Design the rear closing panel of a gas range, 100,000 a year. Heights are from the floor and widths from the centreline, plus to the right as seen from the front. It screws to the body's M4 threads at ±364 mm, at heights of 120, 460 and 800; to the cooktop's rear skirt at ±250, 905 high; and to two stays that steady the oven at ±325, 540 high. A vent trim, whose rear wall laps behind it, needs threads at ±110 and ±330, 930 high. A sheet-metal recess for the wall fittings opens through it from −310 to 110 and up to 175. The body is 756 mm wide, the rear flange of its base runs from 22 to 40 high, and the trim's top is at 949. Air must get in for the surface burners, which draw from a box 840 to 920 high, and for the oven burner and a cooling blower lower down.

Sides, cooktop and stays hold this panel at ten points, so it needs no flanges of its own. It is a flat stamping in 0.8 mm galvanised steel, which needs no coat behind a range.

It is 756 mm wide from 25 mm, where it laps the base's flange, up to 890 mm. Above that it narrows to 728 mm and runs up to 938 mm, inside the trim. The notch for the recess is 4 mm smaller than the recess at both sides and the top, so that the panel covers the recess's raw edges.

Six slots of 80 x 8 mm at 865 mm feed the surface burners. Two more rows, at 195 and 215 mm, lie just above the notch and let air in low down for oven and blower. The screws into the neighbours pass through 4.5 mm holes. The trim's four holes are M4 threads in collars drawn forward, so the rear face stays flat for the trim to lie on.

The part in FreeCAD (millimetres):

```python
"""Back."""

import FreeCAD as App
import Part
from FreeCAD import Vector

TOP_Z = 921
T = 0.8
M4 = 4
CLEAR = 4.5
COLLAR_H = 1.1


def mirrored(*points):
    return [(s * x, y) for x, y in points for s in (-1, 1)]


BODY_W = 756
BASE_Z = 40
DECK_Z = 840
SEAM_X = BODY_W / 2 - 14
SEAM_SCREWS = mirrored((SEAM_X, 120), (SEAM_X, 460), (SEAM_X, 800))
TOP_SCREWS, TRIM_SCREWS = mirrored((250, TOP_Z - 16)), mirrored((110, TOP_Z + 9), (330, TOP_Z + 9))
RECESS_X = (-310, 110)
RECESS_TOP = 175
STAY_X = 295
STAY_Z = 540
STAY_SCREW = 30

STAY_SCREWS = mirrored((STAY_X + STAY_SCREW, STAY_Z))

# The sheet, with its narrower top and the recess open at the bottom
outline = [
    (-BODY_W / 2, BASE_Z - 15),
    (RECESS_X[0] + 4, BASE_Z - 15),
    (RECESS_X[0] + 4, RECESS_TOP - 4),
    (RECESS_X[1] - 4, RECESS_TOP - 4),
    (RECESS_X[1] - 4, BASE_Z - 15),
    (BODY_W / 2, BASE_Z - 15),
    (BODY_W / 2, DECK_Z + 50),
    (SEAM_X, DECK_Z + 50),
    (SEAM_X, TOP_Z + 17),
    (-SEAM_X, TOP_Z + 17),
    (-SEAM_X, DECK_Z + 50),
    (-BODY_W / 2, DECK_Z + 50),
]
wire = Part.makePolygon([Vector(x, 0, z) for x, z in outline + outline[:1]])
sheet = Part.Face(wire).extrude(Vector(0, T, 0))

vents = [(x, z) for x in range(-250, 251, 100) for z in (195, 215, 865)]
screw_holes = [
    Part.makeCylinder(CLEAR / 2, 6, Vector(x, -3, z), Vector(0, 1, 0))
    for x, z in SEAM_SCREWS + TOP_SCREWS + STAY_SCREWS
]
window = Part.makeBox(80, 6, 8, Vector(-40, -3, -4))
window = window.makeFillet(
    3, [e for e in window.Edges if abs(e.tangentAt(e.FirstParameter).y) > 0.9]
)
windows = [window.translated(Vector(x, 0, z)) for x, z in vents]

# Tapped M4 holes, with collars drawn out of the sheet's face
collars = [
    Part.makeCylinder((M4 + T) / 2, COLLAR_H, Vector(x, 0, z), Vector(0, -1, 0))
    for x, z in TRIM_SCREWS
]
taps = [
    Part.makeCylinder(M4 / 2, T + COLLAR_H, Vector(x, T, z), Vector(0, -1, 0))
    for x, z in TRIM_SCREWS
]

result = sheet.cut(screw_holes + windows).multiFuse(collars).cut(taps).removeSplitter()
Part.show(result)
```
